- End ring of the copper cage in a pump motor's rotor. It joins 18 bars electrically and spins with them at 18,000 rpm. One sits at each end of the core and the same piece must fit both: 1,000 a year for 500 pumps.
- Datum: the core's end face, z = 0, outward positive.
- Bars: copper, Ø5, on a Ø47 circle; they can be cut to suit the ring. The joints are brazed.
- Core: its outside is ground to Ø55.2 after brazing, and the wheel must not meet the ring.
- Inside the ring: a shaft collar of Ø35 at one end, a balance ring's Ø36 spigot at the other.
- Next part along the shaft: 9 mm from the core at the nearer end.
- In a two-pole cage with 18 bars, a ring carries 1 / (2 sin 10°) = 2.9 times a bar's current.

Current sets the section. The ring is 8.9 mm wide and 8 mm thick, 71 mm² or 3.6 times a bar's 19.6 mm², so it runs no hotter than the bars at 2.9 times their current. The 8 mm also leaves 1 mm to the next part on the shaft.

Speed sets the alloy. As a free ring at its rim speed of 52 m/s, copper carries 8,900 × 52² = 24 MPa. Across a bar hole only 3.8 of the 8.9 mm is left, so that becomes 24 × 8.9 / 3.8 = 56 MPa. Pure copper, softened by brazing, would yield at about that. CuCr1Zr stays stronger and still conducts well.

The outside is Ø54.8, 0.2 mm below the core all round, so the core can be ground without touching copper. The Ø37 bore clears the collar by 1 mm and the spigot by 0.5 mm.

It is turned from tube, which wastes little copper, and the 18 holes are drilled in a jig. At Ø5.1 they leave room for braze round each bar.

CAD program (CadQuery, mm):

```python
"""Cage ring."""

import cadquery as cq

STATOR_BORE_R = 28
BARS = (23.5, 18, 0)
BAR_HOLE = 5.1
END_RING_BORE = 37
END_RING_T = 8

radius, count, first = BARS

ring = (
    cq.Workplane("XY")
    .circle(STATOR_BORE_R - 0.6)
    .circle(END_RING_BORE / 2)
    .extrude(END_RING_T)
)

bars = (
    cq.Workplane("XY")
    .polarArray(radius, first, 360, count)
    .circle(BAR_HOLE / 2)
    .extrude(END_RING_T)
)

result = ring.cut(bars)
```
